- Anchor the inner end of a short wire-rope handle in a subsea tool.
- Datum: the stud's mouth, flush with the face of a boss. The boss has a blind bore 20 mm across and 36 mm deep.
- An M6 cap screw crosses that bore 29.5 mm in; it holds the stud and stops it turning.
- Rope: 12 mm 7x7 stainless, up to 12.48 mm across as delivered; it leaves straight out of the mouth.
- Pull: 2 kN along the rope, with a 4 kN proof load. Also 180 N across, 68 mm beyond the mouth.
- Seawater. The handle must be replaceable.
- 40 a year.

The rope needs a grip as strong as the proof load and no thicker than the 20 mm bore. Swaging gives that in one squeeze, and annealed 316 flows well enough for it. The blank is turned from bar with a 12.5 mm socket, so oversize rope still enters.

As swaged, the barrel is 19.8 mm across and the socket 10.4 mm, under a 4.7 mm wall. The grip is 24 mm long. At 4 kN it needs 4,000 / (π x 10.4 x 24) = 5 MPa of hold on the rope.

The remaining 12 mm is a solid tail with the tapped M6 hole, 2.5 mm clear of the socket. The screw bears on the 3.5 mm behind the hole: 4,000 / (2 x 3.5 x 19.8) is about 30 MPa in shear. The screw itself, cut at two planes, sees about 100 MPa.

The part in CadQuery (millimetres):

```python
"""Rope stud. As swaged, or its blank with socket set to 12.5; origin at its mouth, tail toward -Z."""

import math
import cadquery as cq

LEAD = 1  # lead-in
BARREL_BORE = 20
BARREL_D = BARREL_BORE - 0.2  # as swaged
STUD_L = 36
STUD_GRIP = 24  # under a 4.7 wall it holds 15 kN
STUD_SCREW = STUD_L - 6.5  # from the mouth
ROPE_END_D = 10.4  # what the swage compacts the strands to
SCREW_M = 6


def outside_d(swaged_d, socket):
    """Outside diameter of a rope fitting with that socket: swaging keeps the area of its wall."""
    return round(math.sqrt(swaged_d**2 - ROPE_END_D**2 + socket**2), 2)


socket = ROPE_END_D

grip = cq.Workplane("XY").circle(outside_d(BARREL_D, socket) / 2).circle(socket / 2).extrude(-STUD_GRIP)
tail = cq.Workplane("XY", origin=(0, 0, -STUD_L)).circle(BARREL_D / 2).extrude(STUD_L - STUD_GRIP)
screw = (
    cq.Workplane("XZ", origin=(0, 0, -STUD_SCREW))
    .circle(SCREW_M / 2)
    .extrude(BARREL_BORE / 2, both=True)
)

stud = (
    grip.union(tail)
    .faces("<Z")
    .edges()
    .chamfer(LEAD)
    .faces(">Z")
    .edges(cq.selectors.RadiusNthSelector(0))
    .chamfer(LEAD)
    .cut(screw)
)

result = stud
```
